- Cools two Peltier modules in the moving drawer of a thermal cycler: up to 180 W averaged over a cycle.
- Datum: on the circuit board's underside, midway between the two modules' centres, z up, y backwards, mm.
- Modules, 40 × 40, at x ±22.5; their pads end at z −0.4. Eight M2.5 screws at x ±14.5 and ±30.5, y ±22.5 pull 240 N each.
- A 2 mm gasket, 102.4 × 56.4 outside, corner radius 17.7, 2.3 wide, seals to the board at 1.6 thick. No leaks inside it.
- Drawer plate above: M3 screws from below at (±42.5, ±29.5).
- Rack: seat z −8, x 37 to 52, M3 at (41, ±15).
- Sensor pin, 3 mm: left side, y 28, z −4.9.
- The drawer front pushes at y −33, x ±30, z −36.4.
- Air, 0.009 m³/s, runs front to back above a tray at z −42.8. A duct starts at y 34.
- Room: x ±53.
- 1,500 a year.

Up to 180 W has to pass into air that runs straight from front to back, so the section can be constant: an extruded 6063 profile, sawn to 66 mm. Sixteen fins 34 mm deep give 16 × 2 × 34 × 66 mm² = 0.072 m². They taper from 1.5 to 1.1 mm at 4.6 mm pitch, and the air between them moves at 0.009 / (15 × 3.3 × 34 × 10⁻⁶) = 5.3 m/s. They stop short of the rack, and their ends take the drawer front's push.

The top is milled in one set-up, because its three levels depend on each other. An 88 × 50 mm pedestal at z −0.4 seats the modules. Around it the gasket's floor lies at −1.6. Four round lands left at z 0 meet the board and stop the gasket's squeeze at 1.6 mm.

The base is 8 mm thick. The clamp and rack threads lie inside the seal, so they are blind; under the M2.5 drill points 1.1 mm of metal remains.

The part in CadQuery (millimetres):

```python
"""Heat sink."""

import cadquery as cq

SIDES = (-1, 1)
M3_CLEAR = 3.4
PLATE_Z = 92
MODULE_X = 22.5
FOIL_T = 0.2
BOARD_T = 1.6
GASKET_ROOM = 1.6
SINK_W, SINK_L, SINK_T, PEDESTAL = 104, 66, 8, (88, 50, 9.5)
FIN_H, FIN_ROOT, FIN_TIP, FIN_PITCH, FINS = 34, 1.5, 1.1, 4.6, 16
SINK_Z = PLATE_Z - BOARD_T
LAND_R = 2.9
BLOCK_SCREWS = [(s * MODULE_X + u * 8, t * 22.5) for s in SIDES for u in SIDES for t in SIDES]
SINK_SCREWS = [(s * 42.5, t * 29.5) for s in SIDES for t in SIDES]
FLAG_Y = 28
FLAG_Z = 85.5
FLAG_IN = 5
RACK_SCREWS = [(41, s * 15) for s in SIDES]


def blind_hole(d, depth, core, core_depth):
    """A tapped or reamed hole from z = 0 upward, with the drilled hole and its point beyond it."""
    return (
        cq.Workplane("XZ")
        .polyline([
            (0, 0),
            (d / 2, 0),
            (d / 2, depth),
            (core / 2, depth),
            (core / 2, core_depth),
            (0, core_depth + 0.3 * core),
        ])
        .close()
        .revolve(360, (0, 0, 0), (0, 1, 0))
    )


SHORT_THREAD = (3, 4.8, 2.5, 5.5)
CLAMP_THREAD = (2.5, 5.1, 2.05, 5.9)


def sink_section():
    """The outline of the plate and its fins, below the gasket's room."""
    points = [(SINK_W / 2, -SINK_T), (SINK_W / 2, -GASKET_ROOM), (-SINK_W / 2, -GASKET_ROOM), (-SINK_W / 2, -SINK_T)]
    for i in range(FINS):
        x = (i - (FINS - 1) / 2) * FIN_PITCH
        points += [
            (x - FIN_ROOT / 2, -SINK_T),
            (x - FIN_TIP / 2, -SINK_T - FIN_H),
            (x + FIN_TIP / 2, -SINK_T - FIN_H),
            (x + FIN_ROOT / 2, -SINK_T),
        ]
    return points


sink = cq.Workplane("XZ").polyline(sink_section()).close().extrude(SINK_L / 2, both=True)

# a pedestal for the modules and four lands that limit the gasket's squeeze
floor = cq.Workplane("XY", origin=(0, 0, -GASKET_ROOM))
pedestal = floor.rect(*PEDESTAL[:2]).extrude(GASKET_ROOM - 2 * FOIL_T).edges("|Z").fillet(PEDESTAL[2])
lands = floor.pushPoints(SINK_SCREWS).circle(LAND_R).extrude(GASKET_ROOM)
sink = sink.union(pedestal).union(lands)

screw_holes = (
    cq.Workplane("XY", origin=(0, 0, -SINK_T - 1))
    .pushPoints(SINK_SCREWS)
    .circle(M3_CLEAR / 2)
    .extrude(SINK_T + 2)
)
sink = sink.cut(screw_holes)

tapped = blind_hole(*SHORT_THREAD)
clamp = blind_hole(*CLAMP_THREAD).rotate((0, 0, 0), (1, 0, 0), 180)
seat = blind_hole(2.98, FLAG_IN, 2.8, FLAG_IN + 0.5).rotate((0, 0, 0), (0, 1, 0), 90)
for x, y in RACK_SCREWS:  # blind, as they lie inside the seal
    sink = sink.cut(tapped.translate((x, y, -SINK_T)))
for x, y in BLOCK_SCREWS:
    sink = sink.cut(clamp.translate((x, y, -2 * FOIL_T)))
sink = sink.cut(seat.translate((-SINK_W / 2, FLAG_Y, FLAG_Z - SINK_Z)))

result = sink
```
